A lift column and its motor stand side by side on a rig's deck, joined by gears underneath. This part ties them together and to the deck. Positions are from the column's axis.

- Column: a foot 113 square on top, with M4 clearance holes 51 out each way. Its drive shaft, 16.8 across, comes down 12 in front.
- Motor: on top, shaft down, 99.5 in front. Pilot 38.1; four M5 threads on a 47.14 square, turned 45°.
- Deck: M6 threads 68 to either side, at 52 behind and 135 in front.
- The gears turn 5.5 below the column's foot. The deck's opening for them is 140 across around the shaft, and narrower than the screw pattern at the motor.
- Loads: 1,000 N down and 550 N sideways from the column, plus the motor's torque of 3 N m.
- Room: 180 wide.
- Ten a year, indoors.

Only 5.5 mm lies between the column's foot and the gears, so this is a flat plate: mild steel, 4.76 thick, laser-cut. It leaves 0.7 over the gears. Steel also gives the column's four M4 screws nearly seven turns of thread in that thickness, so no nuts are needed below.

The outline is 156 x 208, which takes in the four M6 deck holes and both machines. One plate holds shaft and motor at the 87.5 mm that the gears need.

The motor's screws come from below, where one head lies over a gear and the others at least partly over the deck. They are countersunk flush: the cone takes 2.85 of the thickness and leaves 1.9 of straight hole.

The motor's pilot sits in a 38.3 hole, and the drive shaft passes through one of 23. Most of the column's foot lies over the opening, so the plate also carries its weight out to the deck around it.

The part in build123d (millimetres):

```python
"""Motor plate."""

import math
from build123d import *

UP = (0, 0, 1)
DOWN = (0, 0, -1)
UNDER = (Align.CENTER, Align.CENTER, Align.MAX)
PITCH = {2.5: 0.45, 3: 0.5, 4: 0.7, 5: 0.8, 6: 1, 8: 1.25}
TAP_DRILL = {2.5: 2.05, 3: 2.5, 4: 3.3, 5: 4.2, 6: 5, 8: 6.8}
CLEARANCE = {2.5: 2.9, 3: 3.4, 4: 4.5, 5: 5.5, 6: 6.6, 8: 9}
COUNTERBORE = {3: 6.5, 4: 8, 5: 10, 6: 11}
T3_16 = 4.76
END_BOLT = 51
RETAINER_BORE = 23
SCREW_AT = (0, -12)
LIFT_MODULE = 1.25
LIFT_GEAR_TEETH = 105
LIFT_PINION_TEETH = 35
BELT_PITCH = 3
BELT_L = 300
BIG_TEETH = 60
SMALL_TEETH = 20
BIG_D, SMALL_D = (teeth * BELT_PITCH / math.pi - 0.76 for teeth in (BIG_TEETH, SMALL_TEETH))
BELT_FREE = BELT_L - (BIG_TEETH + SMALL_TEETH) * BELT_PITCH / 2
BELT_SPAN = (BELT_FREE + math.sqrt(BELT_FREE**2 - 2 * (BIG_D - SMALL_D) ** 2)) / 4
LIFT_MOTOR_AT, ARM_MOTOR_AT = ((0, SCREW_AT[1] - span) for span in (LIFT_MODULE * (LIFT_GEAR_TEETH + LIFT_PINION_TEETH) / 2, BELT_SPAN))
MOTOR_PLATE_BOLTS = [(x, y) for x in (-68, 68) for y in (-135, 52)]
NEMA23 = (57, 56, 47.14, 5, 38.1, 6.35, 21)
NEMA24 = (60, 85, 47.14, 5, 38.1, 10, 22)  # side, length, hole square, thread, pilot, shaft diameter, shaft length


def corners(x, y=None):
    return [(i * x, j * (y or x)) for i, j in ((1, 1), (-1, 1), (-1, -1), (1, -1))]


def ring(diameter, count, start=0, about=(0, 0)):
    angles = [math.radians(start + 360 * k / count) for k in range(count)]
    return [(about[0] + diameter / 2 * math.cos(a), about[1] + diameter / 2 * math.sin(a)) for a in angles]


def level(points, z):
    return [(x, y, z) for x, y in points]


def facing(point, out):
    return Plane(origin=point, z_dir=out).location


def drill(points, out, d, depth, through=True, tap=0, thread=0, counterbore=None, countersink=0, ream=False, pitch=0):
    """Holes in the piece being built, from a face that looks along out. Threads are plain, at their major diameter."""
    with Locations(*[facing(p, out) for p in points]):
        Cylinder(d / 2, depth, align=UNDER, mode=Mode.SUBTRACT)
        if tap:
            Cylinder(tap / 2, thread, align=UNDER, mode=Mode.SUBTRACT)
        if counterbore:
            Cylinder(counterbore[0] / 2, counterbore[1], align=UNDER, mode=Mode.SUBTRACT)
        if countersink:
            Cone(d / 2, countersink / 2, (countersink - d) / 2, align=UNDER, mode=Mode.SUBTRACT)


def tapped(points, out, size, depth, through=False):
    drill(points, out, TAP_DRILL[size], depth + (0 if through else 3 * PITCH[size]), through, tap=size, thread=depth)


def clearance(points, out, size, depth, head=0, sunk=False):
    drill(points, out, CLEARANCE[size], depth, counterbore=(COUNTERBORE[size], head) if head else None, countersink=2.24 * size if sunk else 0)


LIFT_MOTOR_BOLTS, ARM_MOTOR_BOLTS = (ring(size[2] * math.sqrt(2), 4, 0, at) for size, at in ((NEMA24, LIFT_MOTOR_AT), (NEMA23, ARM_MOTOR_AT)))

with BuildPart() as p:
    with BuildSketch():
        with Locations((0, -42)):
            RectangleRounded(156, 208, 8)
        with Locations(SCREW_AT):
            Circle(RETAINER_BORE / 2, mode=Mode.SUBTRACT)
        with Locations(LIFT_MOTOR_AT):
            Circle(NEMA24[4] / 2 + 0.1, mode=Mode.SUBTRACT)  # NEMA 24 pilot
    extrude(amount=T3_16)
    tapped(level(corners(END_BOLT), T3_16), UP, 4, T3_16, through=True)
    clearance(level(MOTOR_PLATE_BOLTS, T3_16), UP, 6, T3_16)
    clearance(level(LIFT_MOTOR_BOLTS, 0), DOWN, 5, T3_16, sunk=True)

result = p.part
```
